Design the cushion of a scooter saddle. Riders of up to 100 kg sit on it for an hour at a time, mount in wet jackets and slide about while they steer with their hips.

Datum: the saddle post's axis at the top of the rigid pan; y to the rear, z up. The pan's top starts at y −107, falls to z −11 at y −70 and from there rises rearward by 0.15 mm per mm. A backbone, about 29 mm wide, stands on it: z 26 high at y −120, 12 at y −70, 8 at y −25, ending at y 21.

A gloss shell surrounds the pan; its rim is about 150 mm wide and ends 84 mm behind the post. In front, the pad meets the nose cover, and below it the shell, along a line from y −131, z 46 down through y −110, z 7 to y −70, z −11.

It must not soak up rain. 20,000 a year.

An hour's sitting asks for foam, and rain rules out a sewn cover with seams. So the pad is integral-skin polyurethane, foamed in a closed mould and lacquered there: soft core and tight skin come out in one shot. It is bonded to the pan.

The top is at about z 38 over the post, so the rider has 38 mm of foam beside the backbone there and about 32 mm over it. The underside has a channel for the backbone, which also locates the pad sideways. Toward the nose the backbone climbs and the foam thins to about 9 mm; little weight rests there.

The flanks carry on the shell's surface, so that shell and pad read as one body, and the front edge follows the nose cover's sloping line.

Three slanted flutes on each flank, 0.8 mm deep, break up the smooth skin where thighs rub. They are shallow enough for the soft pad to leave the mould.

The model, in CadQuery:

```python
"""Saddle pad. The brief's datum lies at y = 55, z = 696.25 here."""

import math
import cadquery as cq

KEEL_Z, KEEL_SLOPE = 663, -0.19  # the flat underside of the saddle's shell: its height at y = 0, and its slope
SADDLE = [(0, -156, 0, -165, 704, 0), (13, -153, 16, -161, 705, 0), (22, -141, 27, -147, 707, 0), (25, -114, 31, -118, 711, 0), (26, -80, 34, -84, 711, 0),
          (27, -45, 41, -46, 704, 0), (30, -8, 54, -2, 698, 0), (37, 28, 68, 43, 707, 2), (44, 54, 80, 84, 716, 6), (42, 72, 80, 115, 721, 9), (27, 82, 57, 137, 722, 10), (0, 84, 0, 144, 722, 9)]
ROOF = [(-185, 701, 24, 697), (-145, 714, 28, 707), (-105, 724, 32, 712), (-65, 731, 38, 706), (-25, 735, 46, 694), (15, 735, 59, 700), (60, 734, 73, 710), (105, 731, 81, 719), (160, 722, 84, 716)]  # y, top; x, z of the edge
ROOF_FALL = [(0, 0), (0.35, 0.02), (0.62, 0.12), (0.83, 0.5), (1, 1), (1.12, 1.4)]  # shares of the edge's x and of its drop
PAD_SEAM = [(-76, 742), (-67, 723), (-55, 703), (-38, 688), (-15, 685.5)]  # y, z; from there straight to the rear
PAN_Z, PAN_SLOPE = 688, 0.15
PAD_STRIPES = (-20, 2, 24)  # y of three slanted flutes on each flank
SPINE_TOP = [(-138, 711), (-105, 718), (-65, 722), (-15, 708), (30, 704), (76, 700)]  # y, z: the pan's backbone, which carries the nose
SPINE_HALF = 14.5


def both_sides(half):
    """Points (x, ...) from the centre line outward, completed to the other side."""
    return [(-p[0], *p[1:]) for p in half[:0:-1]] + list(half)


def even_ring(half):
    """A closed outline from its half, which begins and ends on the centre plane."""
    points = half[::-1] + [cq.Vector(-p.x, p.y, p.z) for p in half[1:-1]]
    ring = cq.Edge.makeSpline(points, periodic=True, parameters=[float(k) for k in range(len(points) + 1)])
    return cq.Wire.assembleEdges([ring])


def beside(points, gap):
    """A plane row of points, moved to its right by gap."""
    out = []
    for k, (u, v) in enumerate(points):
        a, b = points[max(k - 1, 0)], points[min(k + 1, len(points) - 1)]
        run = math.dist(a, b)
        out.append((u + gap * (b[1] - a[1]) / run, v - gap * (b[0] - a[0]) / run))
    return out


def even(rows, count):
    """So many rows at even steps, on smooth curves through the given ones: a loft through few or uneven sections bulges."""
    steps = [math.dist(a, b) for a, b in zip(rows, rows[1:])]
    rates = [[(v - u) / h for u, v in zip(a, b)] for a, b, h in zip(rows, rows[1:], steps)]
    slopes = [rates[0], *([2 * p * q / (p + q) if p * q > 0 else 0 for p, q in zip(a, b)] for a, b in zip(rates, rates[1:])), rates[-1]]
    out = []
    for i in range(count):
        s, k = i * sum(steps) / (count - 1), 0
        while k < len(steps) - 1 and s > steps[k]:
            s, k = s - steps[k], k + 1
        t, h = s / steps[k], steps[k]
        out.append(tuple((1 + 2 * t) * (1 - t) ** 2 * a + t * (1 - t) ** 2 * h * p + t * t * (3 - 2 * t) * b + t * t * (t - 1) * h * q
                         for a, b, p, q in zip(rows[k], rows[k + 1], slopes[k], slopes[k + 1])))
    return out


def keel(y):
    return KEEL_Z + KEEL_SLOPE * y


def saddle_hull():
    """The saddle's flanks, which flare from the flat underside up past the widest line."""
    rows, rings = SADDLE + [(-a, b, -c, *rest) for a, b, c, *rest in SADDLE[-2:0:-1]], ([], [], [])
    for k, (x0, y0, x1, y1, z1, bulge) in enumerate(SADDLE):
        before, after, z0 = rows[k - 1], rows[k + 1], keel(y0)
        out = cq.Vector(after[3] + after[1] - before[3] - before[1], before[2] + before[0] - after[2] - after[0], 0).normalized()
        rise = cq.Vector(x1 - x0, y1 - y0, z1 - z0)
        for ring, z in zip(rings, (z0, (z0 + 740) / 2, 740)):
            t = (z - z0) / rise.z
            ring.append(cq.Vector(x0, y0, z0) + rise * t + out * (4 * bulge * t * (1 - t)))
    return cq.Workplane(obj=cq.Solid.makeLoft([even_ring(ring) for ring in rings]))


def saddle_roof(inset=0.0):
    """All that lies under the top of the saddle."""
    def section(y, top, edge_x, edge_z):
        side = beside(both_sides([(f * edge_x, top - (top - edge_z) * drop) for f, drop in ROOF_FALL]), inset)
        reach = side[-1][0] + 30
        return (
            cq.Workplane("XZ", origin=(0, y, 0))
            .spline(side, parameters=[float(k) for k in range(len(side))])
            .lineTo(reach, 625)
            .lineTo(-reach, 625)
            .close()
            .val()
        )
    return cq.Workplane(obj=cq.Solid.makeLoft([section(*row) for row in even(ROOF, 18)]))


def pan_level(y):
    return PAN_Z + PAN_SLOPE * y


def over_seam():
    """All that lies above and behind the seam between the saddle's shell and its pad."""
    line = PAD_SEAM[:-1] + [(PAD_SEAM[-1][0], pan_level(PAD_SEAM[-1][0]))]
    return (
        cq.Workplane("YZ", origin=(-140, 0, 0))
        .spline(line, tangents=[(0.42, -0.9), (1, PAN_SLOPE)])
        .lineTo(200, pan_level(200))
        .lineTo(200, 790)
        .lineTo(line[0][0], 790)
        .close()
        .extrude(280)
    )


def under_spine():
    """All that lies under the top of the pan's backbone."""
    top = SPINE_TOP
    outline = [(top[0][0] - 5, 660), (top[0][0] - 5, top[0][1] - 1), *top, (top[-1][0] + 5, top[-1][1]), (top[-1][0] + 5, 660)]
    return cq.Workplane("YZ").polyline(outline).close().extrude(100, both=True)


def spine():
    """The backbone's outside, which narrows upward."""
    y0, y1 = SPINE_TOP[0][0], SPINE_TOP[-1][0]
    return (
        cq.Workplane("XY", origin=(0, (y0 + y1) / 2, 670))
        .rect(2 * (SPINE_HALF + 0.5), y1 - y0)
        .extrude(60, taper=0.8)
        .intersect(under_spine())
    )


cushion = saddle_hull().intersect(saddle_roof()).intersect(over_seam()).cut(spine())

flute_floor = saddle_roof(0.8)
for y in PAD_STRIPES:
    for s in (-1, 1):
        outline = [(s * x, y + dy + 0.45 * (x - 30)) for x, dy in ((28, 0), (52 + 0.35 * y, 0), (52 + 0.35 * y, 9), (28, 9))]
        flute = cq.Workplane("XY", origin=(0, 0, 690)).polyline(outline).close().extrude(60)
        cushion = cushion.cut(flute.cut(flute_floor))

result = cushion
```
